The 6 mm steel deck of a band saw juts out 83 mm in front of the wall that supports it, and its front edge needs stiffening against tools and work laid on it. The stiffener goes under that edge, behind the wheel door. Measured from the cutting run, the blade passes through a 6 mm slot in the deck at 0 and comes up again at 416 mm, where the deck is open from 412 mm on. Endless blades are put in from the front at both places. Below, the lower wheel with its blade reaches to 31 mm under the deck's underside, and it must come out forward for service. Chips and oil mist are normal. One is needed per saw, 400 a year.

An upright strip stiffens a plate edge with little steel. I use S235, 3 mm thick and 20 mm high, laser cut, welded flush with the deck's front and powder coated with the frame. By itself it has 3 x 20³/12 = 2,000 mm⁴, more than the 83 mm of deck in front of the wall, with 83 x 6³/12 = 1,500 mm⁴.

The height is limited by the wheel. With 20 mm, the wheel and its blade pass under the strip with 11 mm to spare; a strip of 35 mm would lock the wheel in.

The ends follow the blade. The strip begins 3 mm from the cutting run, at the edge of the slot, and stops at 410 mm, 6 mm before the rising run. So it crosses neither path, and a loop goes in from the front with nothing to unscrew at the deck.

CAD program (CadQuery, mm):

```python
"""Deck lip."""

import cadquery as cq

SKIN = 3
DECK_Z = 766
DECK_T = 6
UNDER_DECK = DECK_Z - DECK_T
LIP = 20
THROAT = 410
DECK_SLOT_W = 6

result = (
    cq.Workplane("XY", origin=(0, DECK_SLOT_W / 2, UNDER_DECK - LIP))
    .box(SKIN, THROAT - DECK_SLOT_W / 2, LIP, centered=False)
)
```
